- It holds a heavy single-pole battery connector on the outside of a steel battery tray, and is welded on.
- Datum: the tray wall's outer face. The wall is 4.76 mm thick and has a 20.5 mm hole for the connector's neck.
- The neck has an M20 × 1.5 thread, 20 mm long, below a 32 mm body.
- Battery cells stand within 1 mm of the wall's inner face, so the neck must end about flush with it.
- The skirt of the tray's lid is notched round the hole, 21 mm to each side and above its centre.
- The connector carries a stiff 22 mm cable and is screwed and unscrewed at service.
- Damp, with some battery gas; 120 a year.

Even if tapped, the tray wall alone would hold three turns of the M20 × 1.5 thread, too few for a stiff cable that is handled at every service. The boss holds ten.

Its length follows from the neck: 15 mm of boss and 4.76 mm of wall take up 19.76 of the neck's 20 mm, so the neck ends 0.24 mm inside, short of the cells. The diameter is 30 mm. That leaves 5 mm of steel round the thread, a shoulder for the connector's body to seat on, and 6 mm to the lid's notch for the weld.

It is a plain slug of S235, which welds readily to the tray, turned off the bar with chamfered edges. Drilling and tapping wait until it is welded on, because the heat would pull a finished thread out of shape.

The part in build123d (millimetres):

```python
"""Socket boss."""

from build123d import *

BOSS_D = 30
BOSS_L = 15


def half_section(outside, inside=(), edge=1.0):
    """Half the section of a turned piece. Steps run up from z = 0 as (diameter, length) or (from, to, length); square outer edges are chamfered."""
    def run(steps):
        ends = [sum(step[-1] for step in steps[:k]) for k in range(len(steps) + 1)]
        return [p for step, low, high in zip(steps, ends, ends[1:]) for p in (Vector(step[0] / 2, low), Vector(step[-2] / 2, high))]

    ring = run(outside) + run(inside or [(0, sum(step[-1] for step in outside))])[::-1]
    ring = [p for p, before in zip(ring, ring[-1:] + ring) if (p - before).length > 1e-6]
    points = []
    for before, p, after in zip(ring[-1:] + ring, ring, ring[1:] + ring[:1]):
        come, go = p - before, after - p
        size = min(edge, come.length / 2.5, go.length / 2.5)
        square = come.normalized().cross(go.normalized()).Z > 0.99 and min(come.length, go.length) > 0.6
        points += [p - come.normalized() * size, p + go.normalized() * size] if square and p.X > 0 and size else [p]
    with BuildSketch(Plane.XZ) as sketch:
        Polygon(*points, align=None)
    return sketch.sketch


with BuildPart() as boss:  # M20 x 1.5
    revolve(half_section([(BOSS_D, BOSS_L)]), Axis.Z)
    Hole(20 / 2)

result = boss.part
```
